Each leg of a small hexapod ends in a rod end, and this bracket holds that joint on the base sheet. The datum is the sheet's top face, on the bracket's centre line.

The ball centre lies 21 mm up, on a level M6 bolt. Ball and spacers together are 15.8 mm wide. Round the ball runs a 20 mm eye, 6.75 mm wide, which tilts up to 22° from square to the bolt and swings 75° each way about it. A nut on the eye's stud starts 16.8 mm from the ball centre.

The bracket is held by four M6 screws from below on a 37 mm circle, two of them in line with the bolt. They have 12 mm washers, and their tips stand 14 mm above the sheet. The next bracket's centre is 60 mm away.

The leg pushes or pulls with 260 N, up to 18° out of square to the bolt. Indoors; 120 a year.

Two ears on a round flange do the job, printed in PETG standing on the flange. The 6.2 mm bolt hole is drilled through both ears at once afterwards.

The gap is 16 mm, 0.2 mm more than ball and spacers. At 22° the eye reaches 10 sin 22° + 3.4 cos 22° = 6.9 mm from the middle, clear of the ears at 8 mm. The ears are 4 mm thick, which leaves the screw washers 0.5 mm of room beside them.

Out of square, the leg pushes along the bolt with 260 sin 18° = 80 N. Shared by two ears 20 mm wide, 12 mm above their root curve, that makes about 9 MPa across the layers. A 4 mm radius keeps a sharp corner out of the root between the ears. The inner edges are bevelled by 1.4 mm to lead the eye in and let its stud swing past. The 56 mm flange stops 4 mm short of the next one.

The model, in CadQuery:

```python
"""Base clevis."""

import cadquery as cq

M6_CLEAR = 6.6
M6_FIT = 6.2
BASE_FLANGE_D, BASE_FLANGE_T, BASE_PCD, BASE_BALL = 56, 5, 37, 16  # ball: above the flange
EAR_W, EAR_T, EAR_GAP, EAR_PAST, EAR_R, EAR_ROOT_R, EAR_BEVEL = 20, 4, 16, 11.5, 5, 4, 1.4

flange_d = BASE_FLANGE_D
flange_t = BASE_FLANGE_T
pcd = BASE_PCD
ball = BASE_BALL

bolt_z = flange_t + ball
ear_h = bolt_z + EAR_PAST
root_h = flange_t + EAR_ROOT_R

ear = (
    cq.Workplane("XZ", origin=(0, -EAR_GAP / 2, 0))
    .center(0, ear_h / 2)
    .rect(EAR_W, ear_h)
    .extrude(EAR_T)
    .edges("|Y and >Z")
    .fillet(EAR_R)
    .faces(">Y")
    .edges("not <Z")
    .chamfer(EAR_BEVEL)  # leads the eye in, and lets its stud swing past
)
ears = ear.union(ear.mirror("XZ"))

root = (
    cq.Workplane("YZ")
    .center(0, root_h / 2)
    .rect(EAR_GAP + 2 * EAR_T, root_h)
    .extrude(EAR_W / 2, both=True)
)
gap = (
    cq.Workplane("YZ")
    .center(0, root_h)
    .slot2D(EAR_GAP, 2 * EAR_ROOT_R)
    .extrude(EAR_W, both=True)
)
bolt = (
    cq.Workplane("XZ", origin=(0, 0, bolt_z))
    .circle(M6_FIT / 2)
    .extrude(EAR_GAP, both=True)
)
flange = (
    cq.Workplane("XY")
    .circle(flange_d / 2)
    .polarArray(pcd / 2, 0, 360, 4)
    .circle(M6_CLEAR / 2)
    .extrude(flange_t)
)

result = ears.union(root.cut(gap)).cut(bolt).union(flange)
```
